- A dark, see-through armour plate on the right flank of a toy tank's domed turret. It is for looks, but a child must not be able to pick it off.
- Datum: floor under the tank's middle; x to the tail, y to the right, z up, mm.
- Turret flank, its widest y at each height: 37.8 at z 85, 36.5 at z 89, 34.2 at z 93, 30.4 at z 97. It curves in toward both ends.
- A band round the turret's foot stands proud up to z 82.3. Engraved lines above need y below 24 left free.
- Two vertical holes in the turret, at (30, 32) and (48, 31), narrow from 2.2 to 2.1 mm and end inside at z 91, in a recess 3.8 across.
- Indoor use, wet hands, falls from a table.
- 100,000 a year.

See-through and tough points to polycarbonate, tinted in the mass so that nothing can scratch off. The plate follows the turret's own surface with a gap of 0.05 mm, too narrow for a fingernail, and is about 1.2 mm thick. Its foot is at z 83.3, 1 mm above the band.

The plate's edge leans outward at 45°, about square to the turret, and its outer corner is rounded by 0.3 mm all round. Cut straight down, the edge would lean over as a sharp lip, of about 50° along the top and about 40° at the front tip, and a fingernail could catch under it, up to 1.2 mm off the turret. Leaning outward, it makes a corner of about 90° at the front tip, 100° along the top and 105° at the rear; the level foot makes about 80°. The leaning edge faces upward, so it leaves the mould freely.

The turret's holes are vertical, so the two studs are too. The plate then drops straight down on to the flank, and the mould opens along the same line without slides. The parting follows the plate's edge and runs on along the turret's curve.

The studs are about 2 mm across at the top and taper with the holes. Their ends are melted inside the turret into heads 3.4 mm across, which sit in the 3.8 mm recesses. A screw would show through a clear plate, and a snap hook could be prised out; a staked head can't be reached from outside.

CAD program (CadQuery, mm):

```python
"""Right panel, drawn as staked in the turret; right_panel(False) gives it as moulded, with tapered studs that have no heads yet."""

import math
import cadquery as cq

BORE_DRAFT = 0.6
STUD_D = 2.1
STUD_HEAD = 3.4
STUD_TAIL = 3
RIM, EGG_X = 81, 30
DOME = [(RIM, -28, 83, 38.3, 2.7), (85, -25.8, 82, 37.8, 2.7), (89, -20.5, 79.6, 36.5, 2.65), (93, -13, 76, 34.2, 2.6), (97, -3.6, 70.8, 30.4, 2.5), (100, 5, 65.2, 25.8, 2.4), (102.5, 15, 58, 19, 2.25), (103.8, 25, 49.5, 11.5, 2)]
PANEL = [(4, 42), (7, 32.3), (13, 23.7), (26, 15.6), (40, 13.8), (53, 14.8), (62, 19.3), (66, 28.1), (68, 37)]  # at the foot's height, from where the edge leans outward
PANEL_ROUND = 0.3  # of the edge's outer corner, so that no fingernail catches on it
PANEL_FOOT, PANEL_T, PANEL_STUDS, PANEL_STAKE = 83.3, 1.2, [(30, 32), (48, 31)], 91


def polar(r, angle):
    return (r * math.cos(math.radians(angle)), r * math.sin(math.radians(angle)))


def studs(spots, top, foot, staked):
    """Studs that pass the dome down to `foot`: as they are staked, or with the tails that they are moulded with."""
    slope = math.tan(math.radians(BORE_DRAFT))
    end = foot if staked else foot - STUD_TAIL
    profile = [(0, top), (STUD_D / 2, top), (STUD_D / 2 - (top - end) * slope, end)]
    if staked:
        waist = STUD_D - (2 * (top - foot) + STUD_TAIL) * slope
        end = foot - STUD_TAIL * (waist / STUD_HEAD) ** 2
        profile += [(STUD_HEAD / 2, foot), (STUD_HEAD / 2, end)]
    profile.append((0, end))
    stud = cq.Workplane("XZ").polyline(profile).close().revolve(360, (0, 0), (0, 1)).val()
    return cq.Workplane("XY").pushPoints(spots).eachpoint(lambda loc: stud.moved(loc), True, True)


def egg_outline(z, front, rear, half, fullness):
    middle, count = max(EGG_X, (front + rear) / 2), 20
    points = []
    for k in range(count):
        c, s = polar(1, 360 * k / count)
        reach = (abs(c) ** fullness + abs(s) ** fullness) ** (1 / fullness)
        c, s = c / reach, s / reach
        points.append(cq.Vector(middle + c * (rear - middle if c > 0 else middle - front), half * s, z))
    edge = cq.Edge.makeSpline(points, periodic=True, parameters=list(range(count + 1)))
    return cq.Wire.assembleEdges([edge])


def egg(wall=0):
    """The skin of the dome, lofted through its rows; with a wall, the room in it (a negative one swells it)."""
    (_, _, rear, half, _), height = DOME[0], DOME[-1][0] - RIM

    def along(x):
        return EGG_X + (x - EGG_X) * (1 - 1.2 * wall / (rear - EGG_X))

    rows = [(RIM + (z - RIM) * (1 - wall / height), along(x0), along(x1), y * (1 - wall / half), n) for z, x0, x1, y, n in DOME]
    if wall:
        z, x0, x1, y, n = rows[0]
        rows[0] = (z - 0.3, x0, x1, y, n)
    return cq.Workplane(obj=cq.Solid.makeLoft([egg_outline(*row) for row in rows]))


def panel_plan():
    outline = (
        cq.Workplane("XY", origin=(0, 0, PANEL_FOOT))
        .spline(PANEL)
        .lineTo(PANEL[-1][0], 44)
        .lineTo(PANEL[0][0], 44)
        .close()
        .val()
    )
    lean = cq.Vector(0, 1, 1).normalized() * 30  # about square to the turret's flank
    return cq.Workplane(obj=cq.Solid.extrudeLinear(outline, [], lean))


def right_panel(staked):
    pegs = studs(PANEL_STUDS, 98, PANEL_STAKE, staked).intersect(egg(-PANEL_T / 2))
    return (
        panel_plan()
        .intersect(egg(-PANEL_T - 0.05))
        .faces("%BSPLINE")
        .edges()
        .fillet(PANEL_ROUND)
        .cut(egg(-0.05))
        .union(pegs)
    )


result = right_panel(True)
```
